Users open and close a pump head with a steel lever, and this is the piece they touch. Distances are along the lever from its pivot.

1. The lever is a round rod, 6.03 mm across, knurled at its end, which is at 60 mm.
2. The head's flank is at 44 mm, and its rounded shoulder reaches 45.2 mm from the pivot; the part must stay clear of both as the lever swings through half a turn.
3. A thumb or two fingers push it up or down with up to 30 N, also in damp gloves. It must neither turn on the rod nor pull off.
4. It should stand out by its colour, as the one thing to pull.
5. It is wiped with 70% ethanol.

One per pump, 2,000 a year.

Colour and a comfortable shape point to a small moulding; I choose red ABS, from a two-plate mould parted at the root.

The grip starts at 50 mm, 6 mm clear of the flank and 4.8 mm clear of the shoulder as it swings past, and is 17 mm long. It tapers from 18 × 15 mm at the root to 15 × 7.5 mm at the tip, which also lets it leave the mould. Three low ribs across the upper and lower faces, their tops nearly parallel to the rod, help to keep damp fingers from slipping down the taper toward the tip.

The rod enters 10 mm deep. The first 4 mm of the hole are widened to 6.5 mm at the mouth to guide it in; the rest is 6.15 mm, and the rod is bonded in with two-part epoxy, which also fills the knurl. A jig keeps the grip from turning or creeping out until the epoxy sets. A press fit in a 6 mm hole would not hold the grip safely: the knurl is only 0.03 mm larger than such a hole, and a moulded hole of this size varies by about 0.05 mm either way, so some grips would turn or slide off. At 6.15 mm even the smallest hole, 6.10 mm, leaves the knurl 0.07 mm of play. A 30 N push at the grip's edge, 9 mm from the rod's middle, then loads the bond with under 1 MPa, which epoxy on ABS bears; and a sliding fit leaves no stress in the ABS for the ethanol to turn into cracks.

A solid lump would sink and cool slowly, so a pocket at each side of the hole and a narrower core beyond the rod's end take out most of the thick parts. About 4 mm stays above and below the hole near the root, twice the outer walls, and a shallow sink may show there.

The part in CadQuery (millimetres):

```python
"""Grip. z = 0 is its root, 50 mm from the lever's pivot; z runs outward along the rod, and y is the way it is pushed."""

from math import radians, tan
import cadquery as cq

LEVER_D = 6
LEVER_ENDS = (-4, 60)
GRIP_AT, GRIP_L, GRIP_ROOT, GRIP_TIP = 50, 17, (15, 18), (7.5, 15)

lean = (GRIP_ROOT[0] - GRIP_TIP[0]) / 2 / GRIP_L
root = cq.Sketch().rect(*GRIP_ROOT[::-1]).vertices().fillet(0.8).reset()
tip = cq.Sketch().rect(*GRIP_TIP[::-1]).vertices().fillet(2.5).reset()
grip = (
    cq.Workplane("XY")
    .placeSketch(root, tip.moved(cq.Location(cq.Vector(0, 0, GRIP_L))))
    .loft()
    .faces(">Z")
    .edges()
    .fillet(0.8)
)

for z, long in ((3.5, 11), (7.5, 9.5), (11.5, 8)):
    y = GRIP_ROOT[0] / 2 - lean * z
    rib = (
        cq.Workplane("YZ")
        .polyline([(y - 0.5, z - 1.6), (y + 0.35, z - 1.6), (y + 0.33, z), (y - 0.5, z + 0.3)])
        .close()
        .extrude(long / 2, both=True)
    )
    grip = grip.union(rib).union(rib.mirror("XZ"))

# lever socket with a tapered mouth, and a narrower tapered bore beyond it
socket = LEVER_ENDS[1] - GRIP_AT
mouth_r = (LEVER_D + 0.5) / 2
socket_r = (LEVER_D + 0.15) / 2  # slides over the 6.03 knurl, with room for the epoxy that holds it
bore = (
    cq.Workplane("XZ")
    .polyline(
        [
            (0, 0),
            (mouth_r, 0),
            (socket_r, 4),
            (socket_r, socket),
            (2 - socket * tan(radians(1)), socket),
            (2 - (GRIP_L - 2) * tan(radians(1)), GRIP_L - 2),
            (0, GRIP_L - 2),
        ]
    )
    .close()
    .revolve(360, (0, 0, 0), (0, 1, 0))
)
grip = grip.cut(bore)

for side in (-1, 1):
    pocket = (
        cq.Workplane("XY")
        .moveTo(side * 5.9, 0)
        .rect(2.6, GRIP_ROOT[0] - 4)
        .workplane(offset=GRIP_L - 3)
        .moveTo(side * 5.4, 0)
        .rect(1.2, GRIP_TIP[0] - 2.5)
        .loft()
    )
    grip = grip.cut(pocket)

result = grip
```
